A motorized conveyor roller has one shaft that a fitter pushes in against a spring. This part backs the spring and ends the stroke. It stands still inside the turning tube. Zero is the inward face of the end bearings, and the tube's inside is positive.

A bush 15 mm across comes through the bearings. It has two opposite barbs, 5 mm wide and 16.6 mm across their tips, with catching faces at 3 mm and ends at 7 mm. The shaft already fills the bush, so the barbs cannot give way. The bearings' inner rings are 19.2 mm across; touch nothing outside them.

The shaft's flange, 14 mm across, lies from 7 to 9 mm and must stop after 13 mm of travel. The spring is 12 mm outside and 28 mm long when fitted, from 9 mm on. It pushes with 10 N, rising to 22 N; a hand may add up to 30 N in all. Yearly quantity: 100,000.

Since the barbs are rigid once the shaft is in, the cup has to do the bending. Two tabs, 8.6 mm wide and 14 mm long, are cut free by slits and spread 0.7 mm each over the barbs. With 3 mm of depth and 11.3 mm from root to window, the strain is 1.5 × 3 × 0.7 / 11.3² = 2.5%, which acetal bears. A window of 5.3 × 4 mm in each tab then drops over its barb. At 30 N each hook holds 15 N.

Inside, the bore steps from 14.8 to 13 mm at 22 mm. The shaft's flange lands on this step after exactly 13 mm. Beyond it the spring has at least 0.3 mm of room all round, down to a closed floor at 37 mm.

The rim is 18.7 mm outside, so it can only touch the inner ring. Most walls are 1.7 mm, and every bore narrows toward the floor so that the moulding core draws out.

CAD program (OpenSCAD, mm):

```openscad
// Spring cup. Its two tabs hook on the bush's barbs, and its step ends the shaft's stroke.
// z = 0 is the bearings' outward face, so the brief's zero is at z = 14; +z points into the tube.

$fn = 96;
eps = 0.01;

SLIDING_OUT = 12;
STROKE = SLIDING_OUT + 1;  // the shaft stands 12 out of the bush: a flat thing that pushes it in meets the bush 1 before the stop
PLAY = 0.3;
MAIN_W = 7;
PAIR = 2 * MAIN_W;
BUSH_L = 21;
SHIELD_D = 23.5;
FINGER_W = 5;
SLIT = 1.2;
BARB_Z = 17;
STOP_T = 2;
SPRING_L = 28;
SPRING_Z = BUSH_L + STOP_T;
CUP_MOUTH = 15.3;
CUP_THROAT = 14.8;
CUP_BORE = 13;
CUP_BOTTOM = 12.6;
CUP_WALL = 1.7;
TAB_W = 8.6;
TAB_L = 14;
CUP_RIM = PAIR + PLAY;
CUP_STEP = SPRING_Z + STROKE;
CUP_FLOOR = SPRING_Z + SPRING_L;
CUP_INSIDE = [
    [0, CUP_FLOOR],
    [CUP_BOTTOM / 2, CUP_FLOOR],
    [CUP_BORE / 2, CUP_STEP],
    [CUP_THROAT / 2, CUP_STEP],
    [CUP_MOUTH / 2, CUP_RIM]
];

// The rounded top edge, tangent to the tapered side and the flat end.
TAPER = atan((CUP_BORE - CUP_BOTTOM) / 2 / (CUP_FLOOR + CUP_WALL - CUP_STEP - 3));
ROUND_X = CUP_BOTTOM / 2 + CUP_WALL - CUP_WALL / tan((90 + TAPER) / 2);
ROUND_STEPS = 24;
CUP_ROUND = [
    for (i = [0 : ROUND_STEPS])
        let (a = TAPER + (90 - TAPER) * i / ROUND_STEPS)
        [ROUND_X + CUP_WALL * cos(a), CUP_FLOOR + CUP_WALL * sin(a)]
];

// A profile of (radius, z) points, to revolve.
module half_section() {
    polygon(concat(
        CUP_INSIDE,
        [
            [CUP_MOUTH / 2 + CUP_WALL, CUP_RIM],
            [CUP_THROAT / 2 + CUP_WALL, CUP_STEP + 1],
            [CUP_BORE / 2 + CUP_WALL, CUP_STEP + 3]
        ],
        CUP_ROUND,
        [[0, CUP_FLOOR + CUP_WALL]]
    ));
}

module cup() {
    difference() {
        rotate_extrude() half_section();

        // windows for the barbs
        translate([-(FINGER_W + 0.3) / 2, -SHIELD_D / 2, BARB_Z])
            cube([FINGER_W + 0.3, SHIELD_D, BUSH_L - BARB_Z]);

        // slits beside the tabs
        for (x = [-1, 1] * (TAB_W + SLIT) / 2)
            translate([x - SLIT / 2, -SHIELD_D / 2, CUP_RIM - eps])
                cube([SLIT, SHIELD_D, TAB_L + eps]);
    }
}

cup();
```
